- Joins two neighbouring AAA cells in series, in a toy's battery bay: the plus pole of one and the minus pole of the other.
- Datum: midway between the two cells' axes, which lie 10.5 mm apart.
- A coil spring, 3.6 mm across, is soldered on for the minus pole.
- Plastic ribs hold both ends in slots 0.6 mm wide. They leave 17.8 mm between their stems and 8.4 mm of height, centred on the cells. Their front faces stand 1.85 mm ahead of the plate's back.
- The plus nub, about 3.7 mm across and 1.2 mm long, must touch. The flat end of a reversed cell must not.
- Current: 0.55 A running, 1.2 A with the motors stalled.
- 150,000 a year.

A flat plate slides straight into the slots, so I stamp it from 0.4 mm brass: 17.6 × 8.4 mm with 0.4 mm corners. Brass solders well to the spring, and nickel plating keeps the contact faces clean. Resistance is no concern: 10.5 mm of a section of 8.4 × 0.4 mm has about 0.2 milliohm.

On the plus side, 5.25 mm from the middle, the die raises a pip 0.9 mm high, with a 2 mm flat top. The top stands 1.3 mm from the plate's back, so it stays 0.55 mm behind the ribs' front. A nub of 1.2 mm reaches in and touches it. A reversed cell's flat end stops on the ribs and makes no contact. The minus side stays flat for the spring.

CAD program (build123d, mm):

```python
"""Bridge contact."""

from build123d import *

CELL_PITCH = 10.5
CONTACT_T, CONTACT_H, CONTACT_GAP, CONTACT_R = 0.4, 8.4, 3.4, 0.4
PIP_D, PIP_H = 2, 0.9  # half a millimetre behind the holders: a cell's nub reaches it, its flat end doesn't


def contact_width(cells):
    return cells * CELL_PITCH - CONTACT_GAP


CONTACTS = {"bridge": (2, [CELL_PITCH / 2]), "plus": (1, [0]), "minus": (1, [])}  # cells that it spans, and where it has a pip for a plus pole


def contact_plate(cells, pips):
    with BuildPart() as plate:
        with BuildSketch():
            RectangleRounded(contact_width(cells), CONTACT_H, CONTACT_R)
        extrude(amount=CONTACT_T)
        for x in pips:
            for z, mode in ((CONTACT_T, Mode.ADD), (0, Mode.SUBTRACT)):
                with Locations((x, 0, z)):
                    Cone(PIP_D / 2 + PIP_H, PIP_D / 2, PIP_H, align=(Align.CENTER, Align.CENTER, Align.MIN), mode=mode)
    return plate.part


result = contact_plate(*CONTACTS['bridge'])
```
